Please design the arm that carries one motor of a quadcopter; 2,000 a year, crashed often, so cheap.

Measure u outward from the frame's centre and v across. The motor's axis is at u = 102.5. It has M3 holes on 16 and 19 mm circles, at 45 degrees to the arm, and needs a 7 mm shaft hole. Its M3 x 6 screws may enter it by 4 mm at most.

Two plates clamp the root out to u = 42. M3 screws cross at (30.4, -4.9) and (35.5, 3.7), and one on v = 0 anywhere from u = 14.1 to 21.6. Neighbouring arms, at 90 degrees, have these mirrored. Keep clear a 7 mm radius at the centre and a 15 x 3 mm strap slot centred at (10.6, 10.6), square to its radius.

Thrust is 10 N, a hard landing 50 N. With 37 g on the end, avoid 50 and 170 Hz. A soft guard must grip the outer end.

Stiffness for little money points to woven glass-epoxy, routed from 3 mm sheet. The motor screws then enter by 3 mm.

A beam 16.7 mm wide lifts 0.9 to 1.2 mm at full thrust, which puts the first mode at 75 to 88 Hz, or slightly lower with the arm's own weight. A hard landing gives 50 x 67 / (13.5 x 3² / 6) = 165 MPa at the outer bolt hole, against about 415.

The mirrored screws need no second piece: every other arm is turned over. The root is mitred to leave 4 mm between neighbours, hollowed at the centre and notched for the strap. A slot on the centre line follows the sliding screw.

The pad flares to about 24 mm, which leaves at least 1.8 mm of laminate outside the motor slots. These run between radii of 7 and 9.5 mm and cover both circles. Round notches in the flanks and a 3.5 mm fork at the tip give the guard its hold. There is also a spare 3 mm hole at u = 51.7.

The model, in OpenSCAD:

```openscad
// Arm. About the frame's centre, along X. Neighbouring arms are the same piece turned over.

$fn = 96;
eps = 0.01;

WHEELBASE = 205;
MOTOR_R = WHEELBASE / 2;
ARM_ANGLE = 45;
ARM_T = 3;
STACK_SMALL = 20;  // M3 flight controller patterns, 20 x 20 and 30.5 x 30.5
STACK_LARGE = 30.5;
STANDOFF_X = 25;
STANDOFF_Y = 18;
BOLT_X = 22.5;
BOLT_Y = 27.7;
CENTRE_D = 14;
M3_HOLE = 3.2;  // holes and slots in the laminate
ARM_W = 16.7;
ROOT_GAP = 4;  // between the mitres of neighbouring roots
ROOT_POINT_R = 0.4;
SPARE_R = 51.7;
SPARE_D = 3;
FLARE_U = -13.5;
EAR_U = 5.3;
EAR_V = 12.5;
NOTCH_R = 5.5;
TIP_U = 16.7;
TIP_V = 1.75;
FLANK_R = 70;
FORK_U = 12;
PAD_CORNER_R = 0.7;
RELIEF_D = 7.3;  // clears the motor's shaft and circlip
RELIEF_FROM = -11.8;
RELIEF_TO = 3.9;
RELIEF_W = 3.3;
RELIEF_BLEND = 5;
MOTOR_PCD_LARGE = 19;
MOTOR_SLOT_FROM = 7;
MOTOR_SLOT_TO = MOTOR_PCD_LARGE / 2;
STRAP_Y = 15;  // passes a 12 mm battery strap
STRAP_L = 15;
STRAP_W = 3;
STACK_SLOT_FROM = STACK_SMALL / sqrt(2);
STACK_SLOT_TO = STACK_LARGE / sqrt(2);
ARM_HOLES = [[STANDOFF_X, STANDOFF_Y], [BOLT_X, BOLT_Y]];  // in the frame's axes

mitre = ROOT_GAP / sqrt(2);
strap_edge = STRAP_Y + STRAP_W / 2;
root_point = [strap_edge - ARM_W / sqrt(2), strap_edge];  // in the frame's axes

// Points of the arc from p to q, without p. It bulges to the left for r > 0, to the right for r < 0.
function radius_arc(p, q, r, steps = 32) =
    let (
        d = q - p,
        side = sign(r),
        normal = [-d.y, d.x] / norm(d),
        centre = (p + q) / 2 - side * normal * sqrt(r * r - d * d / 4),
        start = atan2(p.y - centre.y, p.x - centre.x),
        sweep = 2 * asin(norm(d) / 2 / abs(r))
    )
    [for (i = [1:steps])
        let (a = start - side * sweep * i / steps)
        centre + abs(r) * [cos(a), sin(a)]];

// A slot along X, between two centres.
module slot(from, to, width) {
    hull()
        for (x = [from, to])
            translate([x, 0])
                circle(d = width);
}

// Four slots on the diagonals, between two radii.
module radial_slots(inner, outer, width) {
    for (a = [45:90:315])
        rotate(a)
            slot(inner, outer, width);
}

// The motor pad about the motor's axis, with this length of beam.
module pad_outline(beam) {
    flare = [FLARE_U, ARM_W / 2];
    ear_in = [-EAR_U, EAR_V];
    ear_out = [EAR_U, EAR_V];
    tip = [TIP_U, TIP_V];
    fork = [FORK_U, TIP_V];
    rise = ear_in - flare;
    flare_r = rise * rise / (2 * rise.y);  // leaves the beam's edge tangentially

    side = concat(
        [[-beam, ARM_W / 2], flare],
        radius_arc(flare, ear_in, -flare_r),
        radius_arc(ear_in, ear_out, -NOTCH_R, 64),
        radius_arc(ear_out, tip, FLANK_R)
    );
    offset(r = PAD_CORNER_R)
        offset(delta = -PAD_CORNER_R)
            polygon(concat(
                side,
                [fork],
                radius_arc(fork, [FORK_U, -TIP_V], -TIP_V, 48),
                [for (i = [len(side) - 1:-1:0]) [side[i].x, -side[i].y]]
            ));
}

// The keyhole relief and the four screw slots about the motor's axis.
module motor_openings() {
    offset(r = -RELIEF_BLEND)
        offset(delta = RELIEF_BLEND) {
            hull() {
                circle(d = RELIEF_D);
                translate([RELIEF_TO, 0])
                    circle(d = RELIEF_W);
            }
            slot(RELIEF_FROM, 0, RELIEF_W);
        }
    radial_slots(MOTOR_SLOT_FROM, MOTOR_SLOT_TO, M3_HOLE);
}

// Rounds a point of the given angle at the origin, whose lower edge runs along X.
module point_rounding(angle, r) {
    reach = r / sin(angle / 2);
    rotate(angle / 2)
        difference() {
            translate([-eps, -r])
                square([reach - r * sin(angle / 2) + eps, 2 * r]);
            translate([reach, 0])
                circle(r);
        }
}

module outline() {
    difference() {
        intersection() {
            translate([MOTOR_R, 0])
                pad_outline(MOTOR_R);
            translate([mitre, 0])
                rotate(-ARM_ANGLE)
                    square(WHEELBASE);
        }
        circle(d = CENTRE_D);
        rotate(-ARM_ANGLE) {
            translate([0, STRAP_Y])  // lets the battery strap through between the plates' slots
                slot(-(STRAP_L - STRAP_W) / 2, (STRAP_L - STRAP_W) / 2, STRAP_W);
            translate(root_point)
                point_rounding(ARM_ANGLE, ROOT_POINT_R);
        }
    }
}

linear_extrude(ARM_T)
    difference() {
        outline();
        translate([MOTOR_R, 0])
            motor_openings();
        slot(STACK_SLOT_FROM, STACK_SLOT_TO, M3_HOLE);  // follows the plates' slot
        rotate(-ARM_ANGLE)
            for (p = ARM_HOLES)  // the standoff screw passes the arm as the bolt does
                translate(p)
                    circle(d = M3_HOLE);
        translate([SPARE_R, 0])
            circle(d = SPARE_D);
    }
```
